This part encloses a hot hob and keeps ten beakers in their places on it.

- Datum: the upper face of the drip tray, and the hob's middle.
- The hob is 120 x 310 mm, and its top is 78 up. A cut-out guards it at 500 °C.
- The beakers are 46 across and 56 high. They stand in two rows 58 apart, five to a row at 60 pitch, and are lifted out by hand.
- M4 weld studs stand 71 to either side, 35 in front of the middle and 135 behind. Their flanges are 5.5 across, and they take flange nuts 10 across.
- A rinse trough occupies the tray at the right, beyond 66 from the middle and forward of 69 in front of it.
- Room at the sides: 85.
- Boiling acid may splash it.
- The hob's heater runs on 230 V. An earth lead with an M4 ring terminal comes to the cover's rear wall, 22 to the right of the middle and 62 up.
- Make 100 a year.

Heat rules out plastics and paint, and acid rules out aluminium. I use 1.5 mm stainless, laser-cut, folded and finished with a black oxide.

The cover is a box without a floor, 126 x 316 and 98 high. Inside it is 123 x 313, which leaves 1.5 mm all round the hob. Its top stands 20 mm over the hob, so each beaker is held about a third of the way up and can't be knocked over, while 36 mm stands out to grip. The holes are 47.5 mm, 0.75 clear of the glass all round.

Feet turn outward along both sides, to 79 from the middle. They run from 50 in front to 150 behind, and so end short of the trough. Their 6.5 mm holes pass over the studs' flanges, and the nuts go on from above. Each end wall has a window of 100 x 12 between the hob's top and the cover's.

Without an earth, a fault in the heater could make the cover live. An M4 x 12 stainless stud with a 9 mm seat is therefore welded to the outside of the rear wall where the earth lead comes, 22 to the right of the middle and 62 up. Its seat is kept free of the oxide, so that the ring terminal lies on bare metal.

CAD program (FreeCAD, mm):

```python
"""Heater cover."""

import FreeCAD as App
import Part
from FreeCAD import Vector

RIGHT, LEFT, BACK, FRONT, UP, DOWN = (
    Vector(1, 0, 0), Vector(-1, 0, 0), Vector(0, 1, 0), Vector(0, -1, 0), Vector(0, 0, 1), Vector(0, 0, -1))
SIDES = (1, -1)


def row(first, pitch, count):
    return [first + k * pitch for k in range(count)]


def pair(middle, distance):
    return [middle - distance / 2, middle + distance / 2]


def grid(xs, ys, zs):
    """Every point that the three values, or lists of values, make."""
    xs, ys, zs = [v if isinstance(v, (list, tuple)) else [v] for v in (xs, ys, zs)]
    return [Vector(x, y, z) for x in xs for y in ys for z in zs]


def shifted(points, way, distance):
    return [p + way * distance for p in points]


SHEET = 1.5
FOOT_W = 16  # how far each foot reaches out from the side wall
STUD_HOLE = 6.5
BEAKER_PITCH = (58, 60)
BEAKER_D = 46
BEAKERS = grid(pair(0, BEAKER_PITCH[0]), row(-2 * BEAKER_PITCH[1], BEAKER_PITCH[1], 5), 0)
COVER_W, COVER_L, COVER_H = 126, 316, 98
COVER_FEET, COVER_STUDS = (-50, 150), grid(pair(0, COVER_W + FOOT_W), (-35, 135), SHEET)  # the feet end behind the rinse trough
COVER_WINDOW, COVER_WINDOW_Z = (100, 12), 85  # both ends are open between the hob and the cover's top
EARTH_AT = [Vector(22, COVER_L / 2, 62)]  # on the outside of the rear wall
EARTH_SEAT, EARTH_STUD = (9, 1), (4, 12)  # M4 weld stud: diameter, and height from the wall; the seat stays free of the oxide


def block(xs, ys, zs):
    """A box between two x, two y and two z."""
    return Part.makeBox(xs[1] - xs[0], ys[1] - ys[0], zs[1] - zs[0], Vector(xs[0], ys[0], zs[0]))


def bosses(points, way, d, height):
    return [Part.makeCylinder(d / 2, height, p, way) for p in points]


def holes(points, way, d, depth):
    """Holes from points on a face that looks along way."""
    return bosses(points, way * -1, d, depth)


def flange(sheet, a, b, out, up, height, t=SHEET, wings=0):
    """Bends the edge a to b of a sheet that runs along out toward up. a and b lie on the outer mould line; wings widen the leg to close a corner."""
    r = t
    back = r + t
    along = out.cross(up)
    if (b - a).dot(along) < 0:
        a, b = b, a
    length = (b - a).Length
    frame = App.Placement(a, App.Rotation(out, up, along, "ZXY")).toMatrix()

    cuts = [block((-back, 0), (0, t), (0, length))]
    cuts += [block((-back - 1, 0), (0, t), span) for span in ((-back - 1, 0), (length, length + back + 1))]

    centre = Vector(-back, back, 0)
    bend = Part.makeCylinder(back, length, centre, UP, 90).cut(Part.makeCylinder(r, length, centre, UP, 90))
    bend.rotate(centre, UP, -90)
    leg = block((-t, 0), (back, height), (-wings, length + wings))

    sheet = sheet.cut([c.transformed(frame) for c in cuts])
    return sheet.fuse([bend.transformed(frame), leg.transformed(frame)]).removeSplitter()


def walls(sheet, xs, ys, z, up, height, t=SHEET, wings=SHEET + 0.8):
    """Four flanges round a floor whose outer face lies at z."""
    inset = 2 * t + 1
    for x, out in zip(xs, (LEFT, RIGHT)):
        sheet = flange(sheet, Vector(x, ys[0] + inset, z), Vector(x, ys[1] - inset, z), out, up, height, t, wings)
    for y, out in zip(ys, (FRONT, BACK)):
        sheet = flange(sheet, Vector(xs[0] + inset, y, z), Vector(xs[1] - inset, y, z), out, up, height, t, wings)
    return sheet


cover = block(pair(0, COVER_W), pair(0, COVER_L), (COVER_H - SHEET, COVER_H))
cover = walls(cover, pair(0, COVER_W), pair(0, COVER_L), COVER_H, DOWN, COVER_H)
for s in SIDES:
    x = s * (COVER_W / 2 - SHEET)
    cover = flange(cover, Vector(x, COVER_FEET[0], 0), Vector(x, COVER_FEET[1], 0), DOWN, Vector(s, 0, 0), FOOT_W + SHEET)
cover = cover.cut(holes(shifted(BEAKERS, UP, COVER_H), UP, BEAKER_D + 1.5, SHEET))
cover = cover.cut(holes(COVER_STUDS, UP, STUD_HOLE, SHEET))

window = block(pair(0, COVER_WINDOW[0]), pair(0, COVER_L), pair(COVER_WINDOW_Z, COVER_WINDOW[1]))
window = window.makeFillet(3, [e for e in window.Edges if e.BoundBox.YLength > COVER_L / 2])
cover = cover.cut(window)

cover = cover.fuse(bosses(EARTH_AT, BACK, *EARTH_SEAT)).removeSplitter()
cover = cover.fuse(bosses(EARTH_AT, BACK, *EARTH_STUD)).removeSplitter()

result = cover
Part.show(result)
```
